Between each pair of neighbouring rollers in a crossed roller bearing sits one of these separators, 42 to a bearing and 126,000 a year. The steel rollers are 6 mm in diameter and 5.8 mm long, the axes of neighbours pass 6.32 mm apart, and each axis stands square to the next in a 90° groove that forms a channel 6 mm square. The separator must stop the rollers from rubbing or tipping, carry grease, and leave 1 to 2 mm of total play round the circle so that the last roller can be put in; the train moves at about 25 rpm and the separator carries no bearing load.

PA6 slides well on greased steel, and the number needed pays for a mould.

The piece is a disc of 5.3 mm, small enough for the 6 mm channel, and 1.6 mm thick. Each face has a saddle of 3.1 mm radius, just over the roller's 3 mm. The two saddles are square to each other, as the rollers are, so each roller is guided along its length and cannot tip.

The saddle floors are 0.28 mm apart. The rollers leave 0.32 mm, so 42 gaps give 42 × 0.04 = 1.7 mm of play, enough for loading the last roller.

A web of 0.28 mm would be hard to fill. The 3 mm hole in the middle removes that thinnest part and leaves about 0.65 mm at its edge. It also holds grease against both rollers. The mould parts through the web, and the gate is at the rim where the wall is thickest.

CAD program (FreeCAD, mm):

```python
"""Roller spacer. A disc with a saddle in each face, square to each other, and a hole that holds grease."""

import FreeCAD as App
import Part
from FreeCAD import Vector

SPACER_D, SPACER_T, SPACER_HOLE = 5.3, 1.6, 3
SPACER_WEB, SADDLE_R = 0.28, 3.1  # the rollers' axes are 6.32 apart: with every saddle bedded, the train has 1.7 of play

saddle = SPACER_WEB / 2 + SADDLE_R
spacer = Part.makeCylinder(SPACER_D / 2, SPACER_T, Vector(0, 0, -SPACER_T / 2))
for way in (1, -1):
    axis = Vector(way, 1, 0).normalize()
    start = Vector(0, 0, way * saddle) - axis * SPACER_D
    spacer = spacer.cut(Part.makeCylinder(SADDLE_R, 2 * SPACER_D, start, axis))
spacer = spacer.cut(Part.makeCylinder(SPACER_HOLE / 2, 2 * SPACER_T, Vector(0, 0, -SPACER_T)))

result = spacer
Part.show(result)
```
